At two diagonal corners of a pool cleaner this cover hides a track wheel's end and its axle screw, and comes off for service. Sizes are out from the machine's mid-plane, forward from its centre, and up from the track's underside. It sits on a side panel's bulge whose face is 207 out. The wheel's outer face is at 194, and the screw head, 155.5 forward and 40 up, ends at 208.3. The panel has three slots 7.4 mm long, at (93, 69), (170, 56) and (162, 32) forward and up, each with a catch edge facing inward at 199 out; the first catches toward the rear, the others toward the front. Stay within 215 out and 198 forward, where the foam roller ends. Sun, chlorine, bumps against pool walls; 40,000 a year.

The cap has to hold without screws, since it covers one. I mould it in ASA as a domed teardrop with a 2 mm skin, which thins to 1.6 mm in the flared nose. Its crown is 213.5 mm out, inside the 215 limit, and clears the screw head by nearly 2 mm. The nose flares in over the front of the wheel and stops at 196, which is 2 mm outside the wheel's face. Behind it, the cap is cut away to sit on the bulge.

Three hooks enter the panel's slots. One barb faces rearward and two forward, so the cap can't slide off either way. Each barb is 0.7 mm high and grips about 0.6 mm behind its edge. The hooks are 1.3 to 1.4 mm thick and bend about 1 % going in or out. A window through the skin beside each hook lets the mould reach the barb without a slide. The hooks widen toward their roots by 3.2° so that the steel shuts on a slope there.

The barbs' catching faces lean 45°, so that a blade behind the nose or a pull of some 35 N frees the cap for service. With square faces it couldn't come off without breaking, since the panel under the windows keeps tools away from the barbs. Bending a hook by 0.6 mm takes about 5 N; at 45° and a friction of 0.4 that makes a pull of 5 x 1.4 / 0.6 = 12 N for each of the three.

CAD program (CadQuery, mm):

```python
"""Corner cap."""

import math
import cadquery as cq

shut_off = 3.2  # degrees by which an edge leans where the mould's halves shut on each other
fender_x = (207, 200, 195.5, 150)
fender_mouth = [(172, 76), (175, 60), (174, 45), (167, 28), (155, 16), (161, 12), (161, -5), (200, -5), (200, 76)]
cap_back = [(174, 75.5), (155, 82), (136, 86.5), (118, 88.5), (103, 86.5), (89, 79), (83, 68), (88, 54), (108, 37), (131, 24), (154, 15)]
cap_nose = [(154, 15), (169, 28), (177, 45), (178, 61), (174, 75.5)]
cap_top, cap_crown, cap_dome, cap_skirt, cap_flare = 213.5, (132, 56), 300, 196, 0.7
cap_hooks = [(93, 69, -1), (170, 56, 1), (162, 32, 1)]  # forward, z, the way that the barb points
catch_x = 199


def slope(degrees):
    return math.tan(math.radians(degrees))


def ahead(points):
    """(forward, z) as (y, z)."""
    return [(-forward, z) for forward, z in points]


def cornered(corners, grow):
    """A counterclockwise polygon, grown outward with sharp corners."""
    points = [cq.Vector(*c) for c in corners]
    out = []
    for k, point in enumerate(points):
        a, b = (point - points[k - 1]).normalized(), (points[(k + 1) % len(points)] - point).normalized()
        step = grow / (1 + a.dot(b))
        out.append((point.x + (a.y + b.y) * step, point.y - (a.x + b.x) * step))
    return out


def curve(x, points, like):
    """A spline across x; those that are lofted together are spaced like one pattern."""
    run = [0.0]
    for a, b in zip(like, like[1:]):
        run.append(run[-1] + math.dist(a, b))
    return cq.Edge.makeSpline([cq.Vector(x, y, z) for y, z in ahead(points)], parameters=run)


def grown(points, by, closed=False):
    """Points of a curve moved to the right of its run; by is one size, or one for each point."""
    out, count = [], len(points)
    for k, p in enumerate(points):
        a, b = (points[k - 1], points[(k + 1) % count]) if closed else (points[max(k - 1, 0)], points[min(k + 1, count - 1)])
        way = sum(((cq.Vector(*n) - cq.Vector(*m)).normalized() for m, n in ((a, p), (p, b)) if m is not n), cq.Vector()).normalized()
        step = by[k] if isinstance(by, list) else by
        out.append((p[0] + way.y * step, p[1] - way.x * step))
    return out


def cap_body(inset=0):
    """The corner cap's teardrop; its nose flares in over the wheel."""
    def section(x):
        deep = 209.5 - x
        nose = [(f + deep * cap_flare, z - deep * 0.1 * (k < 2)) for k, (f, z) in enumerate(cap_nose)]
        back = [nose[-1], *grown(cap_back, deep * 0.05)[1:-1], nose[0]]
        ring = grown(back + nose[1:-1], [-inset * (1.3 if k in (0, len(back) - 1) else 1) for k in range(len(back) + 3)], True)
        return cq.Wire.assembleEdges([
            curve(x, ring[:len(back)], cap_back),
            curve(x, ring[len(back) - 1:] + ring[:1], cap_nose),
        ])

    teardrop = cq.Solid.makeLoft([section(cap_skirt - inset), section(cap_top + 0.5)], True)
    dome = cq.Workplane(
        cq.Plane(origin=(cap_top - cap_dome, -cap_crown[0], cap_crown[1]), xDir=(-1, 0, 0), normal=(0, 0, 1))
    ).sphere(cap_dome - inset)
    return cq.Workplane(obj=teardrop).intersect(dome)


cap_relief = ahead([(70, 100), (200, 100), fender_mouth[-1], *fender_mouth[:6], (161, 0), (70, 0)])  # where the wheel's bulge stands


def nose_notches():
    """They take the feather edges off the top and the bottom of the cap's nose."""
    notches = cq.Workplane()
    for near, far, low, high in ((174, 180, 72, 80), (155.6, 167, 10, 18.5)):
        notches = notches.union(
            cq.Workplane("XY", origin=(0, 0, low))
            .polyline([(190, -150), (fender_x[0] + 0.05, -150), (fender_x[0] + 0.05, -near), (190, -far)])
            .close()
            .extrude(high - low)
        )
    return notches


def hook_half(x):
    """Half the width of a cap's hook, which grows toward its root."""
    return 2.8 + (x - catch_x) * slope(shut_off)


def hook_loft(hook, ends):
    """A loft as wide as one of the cap's hooks; its ends are (x, near, far), counted from the hook's face the way that its barb points."""
    forward, z, way = hook
    sections = []
    for x, near, far in ends:
        y0, y1, half = -forward - way * near, -forward - way * far, hook_half(x)
        corners = [(x, y0, z - half), (x, y1, z - half), (x, y1, z + half), (x, y0, z + half)]
        sections.append(cq.Wire.makePolygon([cq.Vector(*c) for c in corners], close=True))
    return cq.Workplane(obj=cq.Solid.makeLoft(sections, True))


def hook_windows():
    """The mould reaches each barb through these."""
    ends = []
    for x in (catch_x - 0.1, 230):
        rise = x - catch_x + 0.1
        ends.append((x, -rise * slope(0.8), 3 + rise * slope(shut_off)))
    windows = cq.Workplane()
    for hook in cap_hooks:
        windows = windows.union(hook_loft(hook, ends))
    return windows


hooks = cq.Workplane()
for forward, z, way in cap_hooks:
    hooks = hooks.union(hook_loft((forward, z, way), [(catch_x - 2.4, -1.3, 0), (214, -1.6, 0)]))
    # The barb's catching face leans 45 degrees, so that a pull frees the cap
    hooks = hooks.union(
        cq.Workplane("XY", origin=(0, -forward, z))
        .polyline([(catch_x - 0.1, 0), (catch_x - 0.8, -way * 0.7), (catch_x - 1, -way * 0.7), (catch_x - 2.4, 0)])
        .close()
        .extrude(2.6, both=True)
    )
hooks = hooks.intersect(
    cap_body(1).union(cq.Workplane("XY", origin=(192, -190, 0)).box(14, 120, 100, centered=False))
)

relief_deep = fender_x[0] + 0.05 - 190
relief = (
    cq.Workplane("YZ", origin=(190, 0, 0))
    .polyline(cornered(cap_relief, 0.3 + relief_deep * slope(shut_off)))
    .close()
    .extrude(relief_deep, taper=shut_off)
)

# Pockets around the hooks' roots, widest at the top
pocket_deep = 215 - 207.2
pocket_grow = pocket_deep * slope(2)
pocket_outlines = (
    cq.Sketch()
    .push([(z, -forward - way * 2) for forward, z, way in cap_hooks])
    .rect(9.6 + 2 * pocket_grow, 4 + 2 * pocket_grow)
    .reset()
    .vertices()
    .fillet(1 + pocket_grow)
)
pockets = cq.Workplane("ZY", origin=(215, 0, 0)).placeSketch(pocket_outlines).extrude(pocket_deep, taper=2)

cap = (
    cap_body()
    .cut(cap_body(2))
    .cut(relief)
    .cut(pockets)
    .union(hooks)
    .cut(hook_windows())
    .cut(nose_notches())
)

result = cap
```
